- Ends the travel of a motor-driven carriage at one end of its rails, and holds one end of a cable tray.
- Datum: the inner face of a steel bracket across the rails, and the first of two M4 screw holes in it. Sideways distances run from that hole; all points lie at one height.
- The second M4 hole is at 18 mm.
- The carriage brings a limit switch at 36 mm and a 12 mm rubber buffer at 54 mm. Both must meet steel 87 mm from the bracket.
- The tray's flat side stands at 67 mm, facing back toward the holes. Its M5 screws are 29 and 51 mm from the bracket, and need 1 mm or more of adjustment each way.
- Load: 400 N on the buffer if the switch fails.
- Spray.
- 2,000 a year.

Three faces are wanted: one on the bracket, one along the tray, one across the carriage's path. A single strip of 3 mm S235, 22 mm wide, gives all three with two bends. At 2,000 a year it is laser-cut and bent, without a die. The tip is bent first.

The tip's outer face stands 87 mm from the bracket and is wide enough for switch and buffer together. The inductive switch needs steel, so the target needs no extra part.

The buffer pushes 11.5 mm beside the wall's middle. At 400 N that bends the wall with 4.6 N m. The weakest section is at a 10 x 7 mm slot near the tip, where 15 x 3 mm remains: 204 MPa in bending and 9 in compression, 213 in all against a yield of 235. That is enough for a fault, not for daily use.

The tray's M5 holes are slots with 1.5 mm of play each way. The part is tumbled and powder-coated.

The part in FreeCAD (millimetres):

```python
"""Short striker.

The first screw hole lies at x = 91. y runs from the bracket's inner face toward the carriage, and z = 0 is the height of all the points.
"""

import FreeCAD as App
import Part
from FreeCAD import Vector

Y = Vector(0, 1, 0)
Z = Vector(0, 0, 1)
CLEAR = {3: 3.4, 4: 4.5, 5: 5.5, 6: 6.6, 8: 9, 10: 11, 12: 13}
END_Y = 550
PLATE_T = 3  # bent brackets; their inner radius is the same
TILT_T = 5
TILT_GAP = 2
TILT_IN = END_Y + TILT_GAP
TILT_OUT = TILT_IN + TILT_T
SPACER_L, THICK_WASHER = 20, 6
IDLER_FACE = -(TILT_OUT + SPACER_L + PLATE_T)
DRIVE_FACE = TILT_OUT + THICK_WASHER + PLATE_T
STRIKER_H = 22
STRIKER_HOLES = (91, 109)
STRIKER_TIP = 116
FEED = (-556, 288)  # the carriage's travel each way from HEAD_Y
TRAY_X = (158, 212)
TRAY_SCREW_Y = (-496, -480, 512, 534)
HEAD_Y = 140
BUMPER_MID = 8
BUMPER_Y = 32
BUFFER_L = 8


def slot(y, spacing, width):
    """A slot along y through the plate at the tray; spacing is between the centres of its ends."""
    x, r = TRAY_X[0], width / 2
    low, high = y - spacing / 2, y + spacing / 2
    wire = Part.Wire([
        Part.makeLine(Vector(x, low, -r), Vector(x, high, -r)),
        Part.Arc(Vector(x, high, -r), Vector(x, high + r, 0), Vector(x, high, r)).toShape(),
        Part.makeLine(Vector(x, high, r), Vector(x, low, r)),
        Part.Arc(Vector(x, low, r), Vector(x, low - r, 0), Vector(x, low, -r)).toShape(),
    ])
    return Part.Face(wire).extrude(Vector(-PLATE_T, 0, 0))


def upright_edges(shape, x):
    """The edges along z at this x."""
    return [
        e for e in shape.Edges
        if e.BoundBox.ZLength > STRIKER_H - 0.01 and abs(e.CenterOfMass.x - x) < 0.01 and len(e.Vertexes) == 2
    ]


end = 1

foot = (DRIVE_FACE if end > 0 else -IDLER_FACE) - PLATE_T
length = foot - end * (HEAD_Y + BUMPER_MID + FEED[end > 0]) - BUMPER_Y - BUFFER_L

start = STRIKER_HOLES[0] - 9
outside = TRAY_X[0]
inside = outside - PLATE_T
corners = [
    (start, 0),
    (outside, 0),
    (outside, length),
    (STRIKER_TIP, length),
    (STRIKER_TIP, length - PLATE_T),
    (inside, length - PLATE_T),
    (inside, PLATE_T),
    (start, PLATE_T),
]
section = Part.makePolygon([Vector(x, y, -STRIKER_H / 2) for x, y in corners + corners[:1]])
part = Part.Face(section).extrude(Z * STRIKER_H)
part = part.makeFillet(2 * PLATE_T, upright_edges(part, outside))
part = part.makeFillet(PLATE_T, upright_edges(part, inside))

cuts = [Part.makeCylinder(CLEAR[4] / 2, PLATE_T, Vector(x, 0, 0), Y) for x in STRIKER_HOLES]
cuts += [slot(foot - end * y, 3, CLEAR[5]) for y in TRAY_SCREW_Y if y * end > 0]
cuts.append(slot(length - 17, 10 - 7, 7))

result = part.cut(cuts)
Part.show(result)
```
